This gear is the second half of a reduction inside the dry motor box of a pool robot. It turns the shaft that drives the wheels.

- Mate: a stainless pinion with 15 teeth, module 1.5, 20° pressure angle and 12 mm face width, 30 mm from the shaft's axis.
- Ratio: 15 to 25.
- Shaft: 12 mm diameter, with a 3 mm cross pin 18 mm long. The pin's axis lies 5 mm from the near face of the pinion's teeth.
- Speed: 94 rpm, both directions, in cycles of 2.5 hours.
- Torque on the shaft: 1.3 N m in normal running, 3.3 N m at peak.
- No lubrication service during its life; quiet running is wanted.
- 10,000 a year.

Running unserviced against a steel pinion suits acetal, which slides well and runs quietly. Moulding gives finished teeth.

The gear has 25 teeth of module 1.5, 12 mm wide. Peak torque puts 3.3 N m / 18.75 mm = 176 N on a tooth, about 29 MPa at its root. Normal running gives about 12 MPa. Both figures count on rounded roots, for in sharp corners acetal tends to crack under repeated load. The roots have a radius of 0.4 mm, which stays clear of the pinion's tips.

The cross pin drives it through an 18 mm hub, which reaches 10 mm past the teeth so that the pin lies clear of them. At peak the pin presses on the hub's two walls with about 25 MPa, which acetal bears for short times.

Thick acetal shrinks unevenly and would spoil the teeth. The body is therefore cored from both sides down to a 2.4 mm web in the middle of the face width. The gate is at the hub, so the teeth fill evenly. Two slides form the cross hole. The shaft enters at the toothed end and brings its own chamfer; the one in the bore, at the other end, only breaks the edge.

Quiet running needs a close bore. It measures 12.05 mm at its narrowest and its draft of 0.1° opens it to 12.09 mm at the toothed end, so the gear can rock about the pin by 0.15°, which is 0.03 mm across the face width. A bore of 12.18 mm with 0.55° of draft would allow 0.14 mm and load the teeth at their edges. Acetal leaves polished cores even with so little draft.

The model, in CadQuery:

```python
"""Shaft gear. Z is 0 at its cross pin."""

from math import acos, cos, hypot, pi, radians, sin, tan
import cadquery as cq

WALL = 2.4
PIN_D = 3
DRY_MODULE = 1.5
SHAFT_TEETH = 25
ROOT_R = 0.4
DRY_GEAR_X = -116
DRY_GEAR_W = 12
SHAFT_D = 12
CROSS_PIN_X = -111
PINNED_HUB_D = 18


def slope(angle):
    return tan(radians(angle))


def turned(points):
    """A profile of (r, z) revolved about Z."""
    return cq.Workplane("XZ").polyline(points).close().revolve(360, (0, 0, 0), (0, 1, 0))


def toothed(module, teeth, width, first=90):
    """An involute gear of 20 degrees with rounded roots and 0.15 module of backlash to its mate; a tooth stands at the angle first."""
    pitch, pressure = module * teeth / 2, radians(20)
    base, tip, root = pitch * cos(pressure), pitch + module, pitch - 1.25 * module
    start = max(base, root)
    involute = lambda a: tan(a) - a
    half = lambda r: (pi / 2 - 0.075) * module / (2 * pitch) + involute(pressure) - involute(acos(base / max(r, base)))
    at = lambda r, k, side: (r * cos(a := radians(first) + 2 * pi * k / teeth + side * half(r)), r * sin(a))
    outline = cq.Workplane("XY").moveTo(*at(root, 0, -1))
    for k in range(teeth):
        if start > root:
            outline = outline.lineTo(*at(start, k, -1))
        outline = (
            outline.threePointArc(at(pitch, k, -1), at(tip, k, -1))
            .lineTo(*at(tip, k, 1))
            .threePointArc(at(pitch, k, 1), at(start, k, 1))
        )
        if start > root:
            outline = outline.lineTo(*at(root, k, 1))
        if k < teeth - 1:
            outline = outline.lineTo(*at(root, k + 1, -1))
    return (
        outline.close()
        .extrude(width)
        .edges("|Z")
        .filter(lambda e: hypot(e.Center().x, e.Center().y) < root + 0.1)
        .fillet(ROOT_R)
    )


def cored(inner, outer, z0, z1):
    """The ring pocket between a gear's hub and its rim, from its web at z0 out to z1."""
    lean = abs(z1 - z0) * slope(2)
    return turned([(inner + lean, z0), (outer - lean, z0), (outer, z1), (inner, z1)])


face, hub = DRY_GEAR_X - CROSS_PIN_X, PINNED_HUB_D / 2
web, root = face - (DRY_GEAR_W + WALL) / 2, DRY_MODULE * (SHAFT_TEETH / 2 - 1.25)

gear = (
    toothed(DRY_MODULE, SHAFT_TEETH, DRY_GEAR_W, 90 + 180 / SHAFT_TEETH)
    .translate((0, 0, face - DRY_GEAR_W))
    .cut(cored(hub - 1, root - 2.6, web, face - DRY_GEAR_W - 0.1))
    .cut(cored(hub - 1, root - 2.6, web + WALL, face + 0.1))
    .union(turned([(0, face - DRY_GEAR_W), (hub + 0.1, face - DRY_GEAR_W), (hub + 0.2, web + WALL / 2), (hub, -face), (0, -face)]))
)

# A close bore with little draft keeps the gear from rocking about its pin
bore_r, reach = (SHAFT_D + 0.05) / 2, DRY_GEAR_W + 1
end_r = bore_r + reach * slope(0.1)
bore = turned([(0, face - reach), (end_r, face - reach), (bore_r, face), (end_r, face + reach), (0, face + reach)])
lead_in = turned([(0, -face - 0.6), (SHAFT_D / 2, -face - 0.6), (SHAFT_D / 2 + 0.6, -face), (0, -face)])
cross_hole = cq.Workplane("XZ").circle(PIN_D / 2).extrude(PINNED_HUB_D, both=True)

result = gear.cut(bore).cut(cross_hole).cut(lead_in)
```
